Please design one half of the joint between a drone's crossbar and its landing leg. Datum: where the two tube axes cross; y outward, z up, x along the aircraft.

The leg is a 28 mm tube that leans 17.7 degrees inward toward its top. The crossbar is an 18 mm tube that comes in level from the inner side and stops 20 mm short of the datum. Both have 1.5 mm walls and 4 mm holes along x: the leg at the datum, the crossbar at y = -36.4. Your half covers the +x side. The opposite half is its mirror image and has 2.8 mm pilots for 3.5 mm thread-forming screws at (y, z) = (-25, 14.5) and (-16.5, -15).

In a hard landing the crossbar is pulled with about 400 N. The joint is fitted after both tubes are in place. Mud, rain and chemicals. 4,000 a year.

Since both tubes are already in place, the joint must close from the side; a closed sleeve could not be threaded on. At 4,000 a year a moulded half in glass-filled nylon suits, and it does not rust.

The half has a 44 mm seat for the leg and another for the crossbar that reaches 50 mm from the datum, each with a 3 mm wall. Its parting face stops 0.4 mm short of the middle plane. The two halves therefore never touch, and the screws' pull goes into the tubes.

Friction alone is not trusted with the 400 N. A tapered peg of 3.9 mm enters each tube's hole. The crossbar's pull is shared by one peg in each half: 200 N on about 11.6 mm² is 17 MPa of shear.

Two bosses, which end 8 mm from the middle plane, carry 4 mm clearance holes for the screws. Seats, pegs and holes all face along x, so the mould needs no slides.

The part in CadQuery (millimetres):

```python
"""Slant tee cap."""

import math
import cadquery as cq

CLEAR = {2.9: 3.4, 3: 3.4, 3.5: 4, 4: 4.5, 4.2: 4.8, 5: 5.5, 6: 6.2}
LEG_D = 28
BAR_D = 18
SKID_Y = 327
SPLAY = 17.7
FOOT_D = 43
SKID_Z = FOOT_D / 2
BAR_Z = 249
TEE_WALL = 3
BAR_Y = SKID_Y - (BAR_Z - SKID_Z) * math.tan(math.radians(SPLAY))
BAR_PEG_Y = 218
SLANT_TEE = (44, 50)
SLANT_SCREWS, SLANT_GAP, SLANT_BOSS = [(-25, 14.5), (-16.5, -15)], 0.4, 8


def rod(at, along, d, length, d_end):
    """A round cone from at, d wide there and d_end wide at its far end."""
    return cq.Workplane(obj=cq.Solid.makeCone(d / 2, d_end / 2, length, cq.Vector(*at), cq.Vector(*along)))


def slant_seats(more=0):
    length, reach = SLANT_TEE
    up = cq.Vector(0, -math.sin(math.radians(SPLAY)), math.cos(math.radians(SPLAY)))
    leg = (
        cq.Workplane(cq.Plane(up * (-length / 2), (-1, 0, 0), up))
        .circle((LEG_D + more) / 2)
        .extrude(length)
    )
    bar = (
        cq.Workplane(cq.Plane((0, 0, 0), (-1, 0, 0), (0, -1, 0)))
        .circle((BAR_D + more) / 2)
        .extrude(reach)
    )
    return leg.union(bar)


hole = CLEAR[3.5]

half = slant_seats(2 * TEE_WALL)
for y, z in SLANT_SCREWS:
    half = (
        half.union(rod((0, y, z), (1, 0, 0), 11.4, SLANT_BOSS, 11))
        .cut(rod((SLANT_BOSS, y, z), (1, 0, 0), 7.2, 10, 7.8))
        .cut(cq.Workplane("YZ").center(y, z).circle(hole / 2).extrude(SLANT_BOSS))
    )
half = half.cut(slant_seats())
for at in [(LEG_D / 2 + 1, 0, 0), (BAR_D / 2 + 1, BAR_PEG_Y - BAR_Y, 0)]:
    half = half.union(rod(at, (-1, 0, 0), 3.9, 3.4, 3.7))

result = half.intersect(
    cq.Workplane("YZ", origin=(SLANT_GAP, 0, 0)).rect(200, 200).extrude(50)
)
```
